Design the plate that joins a palletizing robot's waist reducer to the turret above it and carries the waist motor; it sees 24 kN m of overturning and 11 kN m of twist, or 22 when the waist runs into its stop. Heights count from the reducer's flange, 570 mm across, which has a 470 mm pilot 10 high and sixteen M12 threads on a 520 mm circle; the turret stands at 60 on ten M16 screws and two 16 mm dowels on 690, and the motor (176 square, 114.3 pilot, four M12 screws on 200) at 72, its axis 165 from the waist's. A gear 276 across turns underneath up to height 34, a 100 × 120 × 12 seal closes on a cable tube in the middle, a dust seal runs on a 700 mm diameter over the lowest 25 mm, and a stop dog hangs below at radius 314 on a 20 mm dowel and two M16 screws 110 apart, and takes up to 70 kN from the stop's pin. On top stand the two M8 posts of a cable clamp, 148 apart across the middle, an M6 earth screw and the gears' M6 grease nipple; 200 are needed a year.

Everything here is a flat seat or a round fit with an upright axis, so a grey iron casting without cores will do, milled from both sides, with the pilots of reducer and motor bored to H7. The skirt is turned and then polished to Ra 0.2 to 0.8, without a spiral, since the dust seal's lip runs on it.

The web lies from 38 to 56 mm, which clears the gear by 4. Round it, a ring from radius 235 to 290 goes down to the reducer's flange, and the M12 screws pass through it with their heads sunk 11. The motor's pad rises to 72, so there are 34 mm of iron for threads 22 deep.

Outside, the rim is 744 across, under the turret's screws, and steps in to the 700 mm skirt for the dust seal. A groove underneath, from radius 290 to 334, keeps ring and skirt from being one lump of iron 115 wide; it is filled where the stop dog is screwed on. The second turret dowel has an oblong hole, so two dowels don't fight over a small error in their distance.

At the stop, 70 kN at radius 314 make 22 kN m, or 64 kN at the turret's screws. Ten M16 of class 8.8, tightened to 80 kN each, hold 120 kN at a friction of 0.15. The dog's own two M16 hold 24 of its 70 kN in the same way and leave 46 to the 20 mm dowel: 146 MPa in shear, where even a mild steel pin bears some 250.

The model, in build123d:

```python
"""Waist plate."""

import math
from functools import cache
from build123d import *

DRAFT = 1
SLOPE = math.tan(math.radians(DRAFT))
PITCH = {3: 0.5, 4: 0.7, 5: 0.8, 6: 1, 8: 1.25, 10: 1.5, 12: 1.75, 16: 2, 20: 2.5}
TAP_DRILL = {3: 2.5, 4: 3.3, 5: 4.2, 6: 5, 8: 6.8, 10: 8.5, 12: 10.2, 16: 14, 20: 17.5}
CLEAR = {3: 3.4, 4: 4.5, 5: 5.5, 6: 6.6, 8: 9, 10: 11, 12: 13.5, 16: 17.5, 20: 22}
COUNTERBORE = {6: 11, 8: 15, 10: 18, 12: 20, 16: 26}
JIG_HOLE = 9  # the holes by which a casting is screwed to the machine's table
PLAY = 0.04
DOWEL_FLOAT = 1  # a dowel beside a pilot or another dowel has an oblong hole, which takes up this much error in their distance
LEAD = 0.8  # lead-in chamfers


def polar(r, angle, about=(0, 0)):
    return about[0] + r * math.cos(math.radians(angle)), about[1] + r * math.sin(math.radians(angle))


def ring(count, r, start=0, about=(0, 0)):
    return [polar(r, start + 360 * k / count, about) for k in range(count)]


FOOT_DOWEL_D = 20
FOOT_DOWEL_L = 50
WAIST_CASE_R = 235
WAIST_CASE_SCREWS = ring(16, 260, 11.25)
WAIST_PLATE_R, WAIST_PLATE_H, SKIRT_R, SKIRT_H = 372, 60, 350, 25
WAIST_WEB_Z, WAIST_WEB_TOP, WAIST_GROOVE = 38, 56, (290, 334)
WAIST_MOTOR_Z, WAIST_PARTING, WAIST_JIG = 72, 50, ring(6, 305, 30)
MODULE, PINION_TEETH, GEAR_TEETH = 2, 29, 136
GEAR_CENTRES = MODULE * (PINION_TEETH + GEAR_TEETH) / 2
WAIST_MOTOR_AT, WAIST_FILL_AT, WAIST_EARTH_AT = (0, GEAR_CENTRES), (150, -110), (150, -20)
TUBE_SEAT_D = 100
TUBE_SEAL = (TUBE_SEAT_D, 120, 12)
BRACKET_SCREWS = [(74, 0), (-74, 0)]
POST_STUD = 9.5
TURRET_SEAT_R = 322
TURRET_BOLTS, TURRET_DOWELS = ring(10, 345, 18), ring(2, 345, 108)
TURRET_DOWEL_D = 16
TURRET_DOWEL_DEPTH = 20
MAIN_MOTOR = dict(side=176, long=186, flange=18, pilot=114.3, circle=200, screw=12, shaft=35, out=60, key=(10, 8, 40), stator=(166, 128), rim=9, brake=150, bearing=(40, 80, 18), cover=(130, 42), socket=32)
STOP_R, STOP_ANGLE = 314, 60  # of the pin in the robot's base that the stop dog meets; the dog stands opposite it when the waist is at zero
DOG_T = 40
DOG_FOOT = (150, 25)
DOG_SCREWS = (-55, 55)
DOG_SCREW_SEAT = 38


def contour(*nodes):
    """A closed outline, counter-clockwise. (x, y, r) is a corner rounded by r; with any fourth item, the outline wraps the circle of radius r about that point."""
    centres = [Vector(n[0], n[1]) for n in nodes]
    radii = [n[2] if len(n) > 3 else 0 for n in nodes]
    runs = []
    for k, a in enumerate(centres):
        b, ra, rb = centres[(k + 1) % len(nodes)], radii[k], radii[(k + 1) % len(nodes)]
        way = (b - a).normalized().rotate(Axis.Z, math.degrees(math.asin((ra - rb) / (b - a).length)))
        out = Vector(way.Y, -way.X)
        runs.append([a + out * ra, b + out * rb, way])
    for k, node in enumerate(nodes):
        if len(node) == 3:
            back = node[2] * math.tan(math.radians(runs[k - 1][2].get_angle(runs[k][2])) / 2)
            runs[k - 1][1] -= runs[k - 1][2] * back
            runs[k][0] += runs[k][2] * back
    with BuildSketch() as sketch:
        with BuildLine():
            for before, run in zip(runs[-1:] + runs, runs):
                if (run[0] - before[1]).length > 1e-6:
                    TangentArc(before[1], run[0], tangent=before[2])
                Line(run[0], run[1])
        make_face()
    return sketch.sketch


def prism(outline, low, high, plane=Plane.XY):
    with BuildPart() as part:
        with BuildSketch(plane.offset(low)):
            add(outline)
        extrude(amount=high - low)
    return part.part


def turned(*profile):
    """The solid that a half section of (radius, z) sweeps about Z."""
    with BuildPart() as part:
        with BuildSketch(Plane.XZ):
            add(contour(*profile))
        revolve(axis=Axis.Z)
    return part.part


def shaft(*steps, start=0):
    """Steps of (diameter, length) up from start."""
    profile, z = [(0, start)], start
    for d, length in steps:
        profile += [(d / 2, z), (d / 2, z + length)]
        z += length
    return turned(*profile, (0, z))


def bore(steps):
    """The room of a stepped bore of (diameter, depth) under z = 0, with a lead-in at its mouth."""
    r = steps[0][0] / 2
    profile, z = [(0, 0), (r + LEAD, 0)], -LEAD
    for d, depth in steps:
        profile += [(d / 2, z), (d / 2, -depth)]
        z = -depth
    return turned(*(profile + [(0, z)])[::-1])


@cache
def tapped(d, depth, through=False):
    """The room of a tapped hole under z = 0; a blind one is drilled three pitches deeper."""
    if through:
        return shaft((d, depth), start=-depth)
    return shaft((TAP_DRILL[d], 3 * PITCH[d]), (d, depth), start=-depth - 3 * PITCH[d])


def oblong(d, at):
    """The outline of a dowel's oblong hole; it points to the piece's axis."""
    with BuildSketch() as sketch:
        with Locations(at):
            SlotCenterToCenter(2 * DOWEL_FLOAT, d + PLAY, rotation=math.degrees(math.atan2(at[1], at[0])))
    return sketch.sketch


def on(z, points, side=1):
    """Places at points of the face at z; side tells the way that the face looks."""
    return [Location(Plane(origin=(x, y, z), x_dir=(1, 0, 0), z_dir=(0, 0, side))) for x, y in points]


def cut(room, places):
    """Takes the room out of the part that is being built, at each place."""
    with Locations(*places):
        add(room, mode=Mode.SUBTRACT)


def rod(d, low, high):
    return shaft((d, high - low), start=low)


def rims(part, *spots):
    """The round edges of a turned part at these (diameter, z)."""
    return [e for e in part.edges().filter_by(GeomType.CIRCLE) for d, z in spots
            if abs(2 * e.radius - d) < 0.005 and (e.arc_center - Vector(0, 0, z)).length < 0.01]


def motor_screws(motor, about=(0, 0)):
    return ring(4, motor["circle"] / 2, 45, about)


DOG_HOLES = [polar(along, STOP_ANGLE + 270, polar(STOP_R, STOP_ANGLE + 180)) for along in (0, *DOG_SCREWS)]  # the dowel's and the screws', in the plate


def waist_plate_body(stock=0):
    """The plate before its holes are made; stock is what the raw casting carries on the machined faces, so not on the rim's outside. The mould parts at the height of the web."""
    top, low = WAIST_PLATE_H + stock, SKIRT_H - stock
    lean = 2 * SLOPE * WAIST_WEB_Z
    with BuildPart() as body:
        add(turned((0, WAIST_WEB_Z), (WAIST_CASE_R - stock - lean * bool(stock), WAIST_WEB_Z), (WAIST_CASE_R - stock, -stock),
                   (WAIST_GROOVE[0], -stock), (WAIST_GROOVE[0] + lean, WAIST_WEB_Z, 9), (WAIST_GROOVE[1] - lean, WAIST_WEB_Z, 9), (WAIST_GROOVE[1], -stock),
                   (SKIRT_R + stock, -stock), (SKIRT_R + stock + lean * bool(stock), low), (WAIST_PLATE_R - SLOPE * (WAIST_PARTING - low), low), (WAIST_PLATE_R, WAIST_PARTING),
                   (WAIST_PLATE_R - SLOPE * (top - WAIST_PARTING), top), (TURRET_SEAT_R + stock, top), (TURRET_SEAT_R - 4, WAIST_WEB_TOP), (0, WAIST_WEB_TOP)))
        with BuildSketch(Plane.XY.offset(WAIST_WEB_TOP)):
            with Locations(WAIST_MOTOR_AT):
                RectangleRounded(MAIN_MOTOR["side"] + 4, MAIN_MOTOR["side"] + 4, 24)
        extrude(amount=WAIST_MOTOR_Z + stock - WAIST_WEB_TOP, taper=2 * DRAFT)
        # the groove is filled where the stop dog is screwed on
        with BuildSketch(Plane(Rot(0, 0, STOP_ANGLE + 180)).offset(-stock)):
            with Locations((STOP_R - 15, 0)):
                Rectangle(DOG_T + 40, DOG_FOOT[0] + 10)
            Circle(WAIST_GROOVE[1] + 6, mode=Mode.INTERSECT)
        extrude(amount=WAIST_WEB_Z + stock + 4, taper=-2 * DRAFT)
    return body.part


def turret_holes(points):
    """Points of the turret's flange (ahead, to the side) as the waist plate sees them."""
    return [(-side, -ahead) for ahead, side in points]


first, second = turret_holes(TURRET_DOWELS)
with BuildPart() as plate:
    add(waist_plate_body())
    chamfer(rims(plate, (2 * SKIRT_R, 0), (2 * WAIST_CASE_R, 0)), LEAD)
    cut(bore([(TUBE_SEAL[1], WAIST_WEB_TOP - WAIST_WEB_Z)]), [(0, 0, WAIST_WEB_TOP)])
    cut(bore([(MAIN_MOTOR["pilot"], WAIST_MOTOR_Z - WAIST_WEB_Z)]), [(*WAIST_MOTOR_AT, WAIST_MOTOR_Z)])
    cut(tapped(12, 22), on(WAIST_MOTOR_Z, motor_screws(MAIN_MOTOR, WAIST_MOTOR_AT)))
    with Locations(*on(WAIST_WEB_TOP, WAIST_CASE_SCREWS)):
        CounterBoreHole(CLEAR[12] / 2, COUNTERBORE[12] / 2, 11)
    cut(tapped(16, 26), on(WAIST_PLATE_H, turret_holes(TURRET_BOLTS)))
    cut(rod(TURRET_DOWEL_D, -TURRET_DOWEL_DEPTH, 0), on(WAIST_PLATE_H, [first]))
    add(prism(oblong(TURRET_DOWEL_D, second), WAIST_PLATE_H - TURRET_DOWEL_DEPTH, WAIST_PLATE_H), mode=Mode.SUBTRACT)
    cut(tapped(6, 10), on(WAIST_WEB_TOP, [WAIST_EARTH_AT]))
    cut(tapped(8, POST_STUD + 2), on(WAIST_WEB_TOP, BRACKET_SCREWS))
    cut(rod(FOOT_DOWEL_D, 0, FOOT_DOWEL_L / 2), DOG_HOLES[:1])
    with Locations(*on(WAIST_PLATE_H, DOG_HOLES[1:])):
        CounterBoreHole(CLEAR[16] / 2, COUNTERBORE[16] / 2, WAIST_PLATE_H - DOG_SCREW_SEAT)
    cut(rod(JIG_HOLE, 0, WAIST_PLATE_H), WAIST_JIG)
    cut(tapped(6, WAIST_WEB_TOP - WAIST_WEB_Z, True), on(WAIST_WEB_TOP, [WAIST_FILL_AT]))

result = plate.part
```
